- Right wall of a hollow sheet-metal tower on a robot's deck. The tower holds antennas, a camera and a stop button, and overhangs the deck's rear.
- Datum: the tower's front foot on the deck; x rearward, z up.
- The roof sheet runs from (0, 0) up to (410, 334), back to (680, 334) and down to (680, 179). The throat sheet goes on to (410, 107) and down to (410, 0), with a 100 mm radius at that inner corner. Both end at this wall, 308 mm from the centre line.
- The deck has 8 mm holes at x = 120 and 350, 20 mm inboard of this wall. Screws come up from below.
- Load: about 1.3 kg of instruments, and a hand on the button.
- Sun, rain and sand; no fastener may show outside.
- 40 a year.

The loads are small and the outline is given, so this is a skin part: 1.2 mm DC01, laser cut with one straight bend, welded to roof and throat, then painted.

The wall follows the two sheets all round. At the inner corner the throat is rolled to a 100 mm radius, so the wall's edge follows that round. A sharp corner would leave a hole in the seam.

Along the foot a 36 mm flange turns inward and lies on the deck. It has two 8.7 mm holes for pressed-in M6 nuts, over the deck's holes. The screws go in from below, so nothing shows outside and nobody has to hold a nut inside the tower. The flange's ends are cut at a slant, which keeps them clear of the sloping front and of the throat.

CAD program (CadQuery, mm):

```python
"""Tower right, built as the left wall and mirrored.

The tower's front foot, the brief's datum, lies here at x = 1220, z = 261.2; y = 0 is the centre line, and this wall stands at y = +308.
"""

from math import sqrt
import cadquery as cq

SKIN = 1.2
SKIN_R = 2
CLINCH = {5: (6.4, 8.7, 2), 6: (8.7, 11, 4)}  # shank, body, height
DECK_X, DECK_Y, DECK_Z = (750, 1630), 308, 260
TOWER_X, ROOF_X, ROOF_Z, EAVES_Z, THROAT_Z, THROAT_R = 1220, (1630, 1900), 595, 440, 368, 100
TOWER_FLANGE, TOWER_SCREWS = 36, [(x, y) for x in (1340, 1570) for y in (-288, 288)]

TOWER_FOOT = DECK_Z + SKIN
TOWER_SIDE = [(TOWER_X, TOWER_FOOT), (ROOF_X[0], ROOF_Z), (ROOF_X[1], ROOF_Z), (ROOF_X[1], EAVES_Z), (DECK_X[1], THROAT_Z), (DECK_X[1], TOWER_FOOT)]


def make_tower_left():
    z, y = TOWER_FOOT + SKIN, -DECK_Y
    slope = (ROOF_X[0] - TOWER_X) / (ROOF_Z - TOWER_FOOT)
    front = TOWER_X + SKIN * slope

    # the bend between wall and foot runs from first to last
    first = front + SKIN_R * slope
    last = DECK_X[1] - 10 * SKIN_R / TOWER_FLANGE
    step = last + (DECK_X[1] - last) * (10 - SKIN_R) / (THROAT_Z - z - SKIN_R)

    wall = (
        cq.Workplane("XZ", origin=(0, y, 0))
        .polyline([
            (first, z + SKIN_R),
            (last, z + SKIN_R),
            (step, z + 10),
            (DECK_X[1], z + 10),
            *TOWER_SIDE[4:0:-1],
        ])
        .close()
        .extrude(SKIN)
        # the round of the throat
        .edges(cq.selectors.NearestToPointSelector((DECK_X[1], y - SKIN / 2, THROAT_Z)))
        .fillet(THROAT_R)
    )

    foot = (
        cq.Workplane("XY", origin=(0, 0, z))
        .polyline([
            (last, y + SKIN_R),
            (first, y + SKIN_R),
            (front + TOWER_FLANGE, y + TOWER_FLANGE),
            (DECK_X[1] - 10, y + TOWER_FLANGE),
        ])
        .close()
        .pushPoints([(x, v) for x, v in TOWER_SCREWS if v < 0])
        .circle(CLINCH[6][0] / 2)
        .extrude(-SKIN)
    )

    cy, cz = y + SKIN_R, z + SKIN_R
    inner, outer = SKIN_R, SKIN_R + SKIN
    bend = (
        cq.Workplane("YZ", origin=(first, 0, 0))
        .moveTo(cy - inner, cz)
        .threePointArc((cy - inner / sqrt(2), cz - inner / sqrt(2)), (cy, cz - inner))
        .lineTo(cy, cz - outer)
        .threePointArc((cy - outer / sqrt(2), cz - outer / sqrt(2)), (cy - outer, cz))
        .close()
        .extrude(last - first)
    )

    return wall.union(bend).union(foot)


piece = make_tower_left()

result = piece.mirror("XZ")
```
